Five terminals, four live and one earth, stand behind the floor of a 400 V plug. Something must separate them and stop them being pushed back. Distances run rearward from the floor.
- Terminal heads: 7 to 21 mm, on a 26.5 mm circle, 72° apart. Four are 7.8 mm across; the earth's is 8.8.
- Each has radial screws with 6 mm heads, reaching 9.4 mm out from the terminal's axis when open. They sit at 16 mm, and on earth at 11.5 and 17.9 mm. A driver reaches them from outside.
- The terminals must not turn.
- Cores enter 3 mm bores from behind.
- Fixing: a central post, 6.4 mm across, ends at 11.5 mm with a 2.4 mm pilot hole for a 2.9 × 13 mm tapping screw.
- Push from plugging: 150 N in all.
- Room: 49 mm across, 24 mm deep.
- 100,000 a year, flame-retardant.

The piece works as insulator and thrust plate, so I mould it in flame-retardant PA6 with 30 % glass for stiffness.

Each terminal gets a pocket, open toward the floor, with walls that thin from 1.8 mm at the back plate to 1.1 mm at the rim. A 6.3 mm slot on its outer side admits the driver and holds the screw's 6 mm head, which keeps the terminal from turning. Pockets and slots all draw forward with 1° of draft, so a two-plate mould is enough.

A 2 mm back plate stops the heads, with 0.2 mm of end play. Funnels through it guide the cores into their bores.

The central screw sits in a well whose 2 mm floor rests on the post. The pocket walls end 0.3 mm short of the plug's floor, so the screw clamps the well firmly. Rounds of 0.9 mm join the walls to the plate.

The part in build123d (millimetres):

```python
"""Contact carrier."""

from math import radians, tan
from build123d import *

PLAY, FIT = 0.3, 0.2
PIN_CIRCLE_R, EARTH_ANGLE = 26.5 / 2, 270
PHASE_ANGLES = [EARTH_ANGLE - 72 * k for k in range(1, 5)]
PHASE_D, EARTH_D = 5, 7
FLANGE_R = 32.3
JOINT_Z = 39.5
SEAT_Z = 46.5
POST_Z = 51
PHASE_HEAD_D = 7.8
EARTH_HEAD_D = 8.8
HEAD_L = 14
WIRE_D = 3
SCREW_HEAD_D = 6
CARRIER_R, CARRIER_T, POCKET_WALL, POCKET_DRAFT, WELL_R = 23.5, 2, 1.8, 1, 3.4
WELL_HOLE_R = 1.6
POCKET_DEPTH = SEAT_Z + HEAD_L + FIT - JOINT_Z
POLES = [(EARTH_ANGLE, EARTH_D, EARTH_HEAD_D)] + [(angle, PHASE_D, PHASE_HEAD_D) for angle in PHASE_ANGLES]
ON_BASE = (Align.CENTER, Align.CENTER, Align.MIN)


def pole(angle, z=0):
    """A place on the pin circle, with X pointing outward."""
    return Rot(0, 0, angle) * Pos(PIN_CIRCLE_R, 0, z)


back, well_floor = POCKET_DEPTH + CARRIER_T, POST_Z - JOINT_Z
with BuildPart() as body:
    # A pocket round each terminal, open outward for its screw's head
    for grow, taper, mode in (POCKET_WALL, POCKET_DRAFT, Mode.ADD), (0, -POCKET_DRAFT, Mode.SUBTRACT):
        for angle, _, head_d in POLES:
            r = head_d / 2 + 0.1 + grow
            with Locations(pole(angle)):
                Cone(r - POCKET_DEPTH * tan(radians(taper)), r, POCKET_DEPTH, align=ON_BASE, mode=mode)
            with BuildSketch(pole(angle, POCKET_DEPTH)):
                Rectangle(PIN_CIRCLE_R + grow, SCREW_HEAD_D + PLAY + 2 * grow, align=(Align.MIN, Align.CENTER))
            extrude(amount=-POCKET_DEPTH, taper=taper, mode=mode)
    # Back plate, and the well for the carrier screw
    with BuildSketch(Plane.XZ) as profile:
        heel, mouth, seat = (WELL_R + 1.3, well_floor), (WELL_R + 0.2, back), (WELL_R, well_floor + CARRIER_T)
        Polygon((WELL_HOLE_R, well_floor), heel, (WELL_R + 1.5, POCKET_DEPTH), (FLANGE_R, POCKET_DEPTH), (FLANGE_R, back),
                mouth, seat, (WELL_HOLE_R, well_floor + CARRIER_T), align=None)
        for corner, radius in (heel, 1.5), (mouth, CARRIER_T), (seat, 0.6):
            fillet(profile.vertices().sort_by_distance(corner)[0], radius)
    revolve(axis=Axis.Z)
    # Rounds on both sides of each wall where it meets the plate
    roots = body.edges().filter_by_position(Axis.Z, POCKET_DEPTH - FIT, POCKET_DEPTH + FIT)
    fillet(roots.sort_by(SortBy.LENGTH)[:-1], POCKET_WALL / 2)
    # The pockets end short of the floor, so that the screw clamps the well on its post
    with Locations((0, 0, PLAY)):
        Cone(CARRIER_R - back * tan(radians(POCKET_DRAFT)), CARRIER_R, back - PLAY, align=ON_BASE, mode=Mode.INTERSECT)
    # Funnels for the cores
    with Locations([pole(angle, POCKET_DEPTH) for angle, _, _ in POLES]):
        Cone(WIRE_D / 2 + 0.4, WIRE_D / 2 + 1.5, CARRIER_T, align=ON_BASE, mode=Mode.SUBTRACT)

result = body.part
```
